In a milling head's tilt motor, a ring-shaped rotor has to be carried on a much thinner shaft, and this part joins them. The torque is 350 Nm, 600 Nm at the peak, in both directions.

Along the axis from the motor's mounting face, the rotor occupies 34 to 120 mm; it has a 180 mm bore and is shrunk on. The shaft's 50 mm seat runs from 99 to 157 mm, with a 14 × 9 × 45 mm key centred at 130 mm. It is ground 0.05 mm oversize, to 50.05 mm, for a shrink fit. A spacer 72 mm across gives a stop at 105 mm, and a lock nut 68 mm across clamps from the far end. Inside the rotor stands a fixed neck, 135 mm in diameter, that ends at 96 mm and holds a shaft bearing. Four a year.

Because the bearing's neck stands inside the rotor, the part becomes a bell: a sleeve over the neck, a web beyond it, and a hub on the shaft. This lets motor and bearing share the same length.

The sleeve is 150 mm inside, which clears the neck by 7.5 mm all round, and its wall is 15 mm thick. It is ground 0.08 mm over the rotor's bore for the shrink fit. A 192 mm collar at 120 mm stops the rotor.

The web starts at 105 mm, 9 mm beyond the neck, and is 21 mm thick. The hub, 80 mm across, ends at 158 mm. That is 1 mm past the shaft's seat, so the nut clamps the hub firmly against the spacer. The bore is 50 mm, so the hub is shrunk on the seat by 0.05 mm. Over 52 mm of contact that presses with about 64 MPa and, at a friction of 0.12, holds about 1500 Nm in either direction, against 600 Nm at the peak. The key is only a safeguard. A keyway runs through the bore.

42CrMo4 is turned from both ends, the keyway is broached, and the seats are ground.

The part in FreeCAD (millimetres):

```python
"""Rotor bell."""

import FreeCAD as App
import Part
from FreeCAD import Vector

SHRUNK = 0.08

TILT_ROTOR = (180, 228, 86)
KEY = (45, 14, 9)
KEYWAY_TOP = 28.8
EDGE = 1  # chamfer on every outside corner


def steps(start, *lands):
    """The outline of a turned face from its lands: (diameter, end)."""
    points = []
    for d, end in lands:
        points += [Vector(d / 2, 0, start), Vector(d / 2, 0, end)]
        start = end
    return points


def block(x, y, z):
    return Part.makeBox(x[1] - x[0], y[1] - y[0], z[1] - z[0], Vector(x[0], y[0], z[0]))


def section_of(outside, inside):
    """The closed outline of a turned piece, with its square outside corners chamfered."""
    corners, points = outside + inside[::-1], []
    for i, corner in enumerate(corners):
        came = (corner - corners[i - 1]).normalize()
        goes = (corners[(i + 1) % len(corners)] - corner).normalize()
        if came.cross(goes).y < -0.999:
            points += [corner - came * EDGE, corner + goes * EDGE]
        else:
            points.append(corner)
    return points


def turn(outside, inside):
    points = section_of(outside, inside)
    face = Part.Face(Part.makePolygon(points + points[:1]))
    return face.revolve(Vector(0, 0, 0), Vector(0, 0, 1), 360)


outside = steps(30, (TILT_ROTOR[0] + SHRUNK, 120), (192, 126), (80, 158))
inside = steps(30, (150, 105), (50, 158))

bell = turn(outside, inside)
bell = bell.cut(block((0, KEYWAY_TOP), (-KEY[1] / 2, KEY[1] / 2), (inside[1].z, inside[-1].z)))

result = bell.removeSplitter()
Part.show(result)
```
